This piece carries both castors of a two-wheel-drive robot and lets them rise and fall 10 mm together, without tipping. Twenty a year.

From the robot's centre, x sideways and y forward: castor plates 60 mm square bolt underneath at y = ±130, with M6 on a 48 mm square. Four 10 mm posts stand at (±66, ±114). Each runs in a 19 mm ball bush, whose holder sits underneath and has four M4 threads on a 32 mm circle, at 45° to x. A spring on each post presses down with 21 N. With the 21 N that the carriage, castors and bushes weigh, that makes 105 N, and one castor may have to take the whole of it.

Keep clear of the drives and posts inside x ±100, y ±92, and of the wheels, which reach x = ±126 and y = ±62.5, have shoulders rounded to 6 mm and need 7 mm more outboard to come off. The skirt leaves a radius of 168 mm, but only 164 mm within 20 mm of the x axis.

Castors in front and behind, drives in between: that makes a flat ring. One laser-cut plate carries both castors and all four bush holders, so the bushes stand square to one plane, which matters because four posts must run without binding. It is 5 mm mild steel, zinc-plated.

The outside is a 165 mm radius with flats at x = ±160 for the tighter skirt there. The window is 282 × 190 mm with its corners cut by a 147 mm radius, so a wheel can be drawn off with 2 mm to spare at its shoulders.

That leaves side bands 18 mm wide at the narrowest. If one castor takes everything, each band carries a far spring's 21 N and about 5 N of the carriage's own weight over at most 0.21 m. This is 5.5 N m on 18 × 5 mm, about 73 MPa. The bush holes are 19.5 mm, so the holders and not the plate locate the bushes.

The model, in CadQuery:

```python
"""Castor carriage. A ring round the drives, with room to draw each wheel off its hub."""

import math

import cadquery as cq

CLEAR = {2: 2.4, 3: 3.4, 4: 4.5, 5: 5.5, 6: 6.6, 8: 9}
CASTOR_HX = 48  # bolt holes apart, along the plate's length
CASTOR_HY = 48  # bolt holes apart, along its width
PLATE_T = 5
CASTOR_Y = 130
CARRIAGE_R, CARRIAGE_W, CARRIAGE_WINDOW_R, CARRIAGE_WINDOW = 165, 320, 147, (282, 190)
GUIDE = (66, 114)
BALL_BUSH = (19, 55)
SLEEVE_PCD = 32


def corners(x, y):
    return [(x, y), (-x, y), (-x, -y), (x, -y)]


def ring_of(pcd, count, start=0):
    angles = [math.radians(start + 360 * k / count) for k in range(count)]
    return [(pcd / 2 * math.cos(a), pcd / 2 * math.sin(a)) for a in angles]


GUIDES = corners(*GUIDE)
SLEEVE_HOLES = [(x + dx, y + dy) for x, y in GUIDES for dx, dy in ring_of(SLEEVE_PCD, 4, 45)]
CASTOR_HOLES = [
    (x, y + side * CASTOR_Y) for side in (-1, 1) for x, y in corners(CASTOR_HY / 2, CASTOR_HX / 2)
]

window = (
    cq.Workplane("XY")
    .circle(CARRIAGE_WINDOW_R)
    .extrude(PLATE_T)
    .intersect(cq.Workplane("XY").rect(*CARRIAGE_WINDOW).extrude(PLATE_T))
    .edges("|Z")
    .fillet(PLATE_T)
)

plate = (
    cq.Workplane("XY")
    .circle(CARRIAGE_R)
    .extrude(PLATE_T)
    # flats where the skirt is tighter
    .intersect(cq.Workplane("XY").rect(CARRIAGE_W, 3 * CARRIAGE_R).extrude(PLATE_T))
    .cut(window)
)

plate = (
    plate.faces(">Z")
    .workplane(origin=(0, 0, 0))
    .pushPoints(CASTOR_HOLES)
    .hole(CLEAR[6])
    .faces(">Z")
    .workplane(origin=(0, 0, 0))
    .pushPoints(GUIDES)
    .hole(BALL_BUSH[0] + 0.5)
    .faces(">Z")
    .workplane(origin=(0, 0, 0))
    .pushPoints(SLEEVE_HOLES)
    .hole(CLEAR[4])
)

result = plate
```
